Staff push a 180 kg robot by this handle, forwards and sideways, with up to 200 N at the grip. It also carries the control box.

Take the top of the two foot plates as zero; they will be joined to the legs' lower ends and are 261 mm above the floor. The control box is 300 mm wide and hangs between the legs. M6 bolts hold it at 59 and 259 mm up on each side, with saddle washers that put 6 mm between box and leg. The box and its buttons reach up to 436 mm. A bought brake lever clamps on the grip 55 mm left of the middle with one M6 screw from above. Lever and washers are made for 25 mm round tube. The grip should come 900 to 1,000 mm above the floor. It lives in humid air. 40 a year.

Lever and washers settle the outside diameter, so the handle is one bent hoop of 25 mm tube. S235 with a 2 mm wall bends well and welds to the feet. The legs stand 168.5 mm from the middle: half the box, 6 mm of washer and half the tube.

The grip's centre is 675 mm above the feet, 936 mm above the floor, which leaves a hand's room over the box and its buttons. Two bends of 75 mm radius, three times the diameter, keep the tube round.

A forward push of 200 N gives 200 × 675/2 = 67.5 N m at each foot. With a section modulus of 770 mm³ that is 88 MPa, well below yield. The box's bolt holes run across the robot, so under this push they lie where bending stress is least. Under a sideways push they lie where it is greatest. Even if each leg stood alone, 100 N × 616 mm = 61.6 N m at the lower holes, where 510 mm³ of section modulus is left, gives 121 MPa, about half of yield.

All holes are 6.6 mm and are drilled in a jig after bending, because bending would shift them. Bare S235 rusts in humid air, so the handle is painted once the holes are drilled and the feet welded on.

The model, in CadQuery:

```python
"""Handle."""

import cadquery as cq

CLEAR = {2.5: 2.9, 3: 3.4, 4: 4.5, 5: 5.5, 6: 6.6, 8: 9, 10: 11}
deck_z = 255
tube_wall = 2
handle_d, handle_h, handle_r, foot_size, saddle_t, brake_lever_x = 25, 675, 75, (44, 88, 6), 6, -55
handle_z = deck_z + foot_size[2]
box_size = (300, 400, 150)
box_bolt_z = (320, 520)
handle_x = box_size[0] / 2 + saddle_t + handle_d / 2

path = (
    cq.Workplane("XZ")
    .moveTo(-handle_x, 0)
    .lineTo(-handle_x, handle_h - handle_r)
    .tangentArcPoint((-handle_x + handle_r, handle_h), relative=False)
    .lineTo(handle_x - handle_r, handle_h)
    .tangentArcPoint((handle_x, handle_h - handle_r), relative=False)
    .lineTo(handle_x, 0)
)

tube = (
    cq.Workplane("XY", origin=(-handle_x, 0, 0))
    .circle(handle_d / 2)
    .circle(handle_d / 2 - tube_wall)
    .sweep(path)
)

box_bolt_holes = (
    cq.Workplane("YZ")
    .pushPoints([(0, z - handle_z) for z in box_bolt_z])
    .circle(CLEAR[6] / 2)
    .extrude(handle_x + handle_d, both=True)
)

brake_lever_hole = (
    cq.Workplane("XY", origin=(brake_lever_x, 0, handle_h))
    .circle(CLEAR[6] / 2)
    .extrude(handle_d, both=True)
)

result = tube.cut(box_bolt_holes).cut(brake_lever_hole)
```
